We need the middle piece of a gripper finger, between its foot and a replaceable tip. Datum: x outwards from the grip face, z up from the fingertip's end, in mm. The foot's seat is at z 82 and covers x 11 to 33, y ±12. Two M4 screws come down through it at (22, ±6) and reach 9.5 into the post; 6 mm sleeves stand 2.5 out of the seat. The tip's upper part is a tongue from x 11 to 22, 24 wide, up to z 65, with an M5 thread at z 53.5 and an 8 mm sleeve standing 3.5 out towards the post. Outside the tongue the tip has a shoulder at z 42. The grip pushes the tip outwards at z 13.5 with 100 N, or 325 N if the finger hits something. People touch these fingers, in dry workshops. Quantity: 800 a year, two per gripper.

The post has to hold a tip that can be changed with one screw. It is milled from 6061, tumbled and anodised, to keep the moving finger light.

Its lower 23 mm is cut back to half thickness, 11 mm, and laps over the tip's tongue on the outside. The grip force then presses the tip against the post, and the screw only has to stop it tilting and turning. The shoulders have 0.1 mm gaps, so the flat lap faces and the sleeve decide the position and not the ends. Neither stops the tip turning about the screw: a gap of 0.1 mm at 10 mm from the middle lets it swing 0.6° either way, or 0.4 mm sideways at the grip, so the tip must be held square while the screw is tightened. The M5 head is sunk 5.2 mm into the outer face, and the sleeve's seat is 3.6 mm deep.

The weakest section is at that screw. In a crash it sees 325 N x 40 mm over a section of (24 - 9) x 11 mm, which is about 45 MPa with the chamfers taken off, low for this alloy. The M4 threads run from the sleeve seats to 11 mm below the upper face. Exposed edges have 2 mm chamfers, except the rim of the M5 head's counterbore, which only the tumbling breaks.

The model, in FreeCAD:

```python
"""Finger post. x is measured from the grip face; z = 0 is the tip's shoulder, 42 mm above the fingertip's end."""

import FreeCAD as App
import Part
from FreeCAD import Vector

LEAD = 0.3  # lead-in of bores
LAP_H = 23
POST_H = 40
POST_IN, POST_T, FINGER_W, FINGER_EDGE = 11, 22, 24, 2
LAP_X, POST_OUT = POST_IN + POST_T / 2, POST_IN + POST_T
LAP_GAP = 0.1  # at the shoulders of the half lap
TIP_HEAD_D, TIP_HEAD_DEEP = 9, 5.2
POST_SCREW_Y = 6
SLEEVE_D = 6
SLEEVE_H = 5
LAP_SLEEVE_D = 8
LAP_SEAT_POST = 3.6
PLAY = 0.1
THREAD_PITCH = {2: 0.4, 2.5: 0.45, 3: 0.5, 4: 0.7, 5: 0.8, 6: 1}
CLEARANCE = {2: 2.2, 2.5: 2.7, 3: 3.4, 4: 4.5, 5: 5.5, 6: 6.6}
THREAD_DEEP = {"plate": 9, "stack": 10.5, "cover": 8, "guard": 8, "board": 6.5, "post": 11}
POST_SCREWS = [(LAP_X, -POST_SCREW_Y), (LAP_X, POST_SCREW_Y)]


def profile(corners):
    """A polygon."""
    return Part.Face(Part.makePolygon(corners + corners[:1]))


def turned(points):
    """A solid of revolution about z, from (radius, z) corners."""
    face = profile([Vector(r, 0, z) for r, z in points])
    return face.revolve(Vector(0, 0, 0), Vector(0, 0, 1), 360)


def bore(*steps, lead=LEAD):
    """A stepped hole with a lead-in, down from z = 0; each step is (diameter, depth)."""
    points, top = [(0, 0), (steps[0][0] / 2 + lead, 0)], lead
    for d, depth in steps:
        points += [(d / 2, -top), (d / 2, -depth)]
        top = depth
    return turned([*dict.fromkeys(points), (0, -top)])


def drill_depth(size, thread):
    return thread + 3 * THREAD_PITCH[size]


def tapped(size, thread, *above):
    """A blind thread and the core hole under it."""
    return bore(*above, (size, thread), (size - THREAD_PITCH[size], drill_depth(size, thread)), lead=LEAD if above else 0)


def sink(part, cutter, points, z, turn=App.Rotation()):
    """Takes the cutter out of the part at each point; it enters from above unless turn tips it over."""
    for x, y in points:
        part = part.cut(cutter.transformed(App.Placement(Vector(x, y, z), turn).toMatrix()))
    return part


def post_half(low):
    """One half of the post across the finger (y, z), from its chamfered end at low to the foot."""
    w, c = FINGER_W / 2, FINGER_EDGE
    return [(-w, POST_H), (-w, low + c), (c - w, low), (w - c, low), (w, low + c), (w, POST_H)]


outer = profile([Vector(LAP_X, y, z) for y, z in post_half(LAP_GAP)]).extrude(Vector(POST_T / 2, 0, 0))
inner = profile([Vector(LAP_X, y, z) for y, z in post_half(LAP_H + LAP_GAP)]).extrude(Vector(-POST_T / 2, 0, 0))
post = outer.fuse(inner).removeSplitter()
for end in (POST_IN, POST_OUT):
    edges = [
        e
        for e in post.Edges
        if all(abs(v.X - end) < 1e-6 for v in e.Vertexes) and e.CenterOfMass.z < POST_H - PLAY
    ]
    post = post.makeChamfer(FINGER_EDGE, edges)

post = sink(post, tapped(4, THREAD_DEEP["post"], (SLEEVE_D, SLEEVE_H / 2)), POST_SCREWS, POST_H)
post = sink(
    post,
    bore((TIP_HEAD_D, TIP_HEAD_DEEP), (CLEARANCE[5], POST_T / 2), lead=0),
    [(POST_OUT, 0)],
    LAP_H / 2,
    App.Rotation(Vector(0, 1, 0), 90),
)
post = sink(
    post,
    bore((LAP_SLEEVE_D, LAP_SEAT_POST)),
    [(LAP_X, 0)],
    LAP_H / 2,
    App.Rotation(Vector(0, 1, 0), -90),
)

result = post
Part.show(result)
```
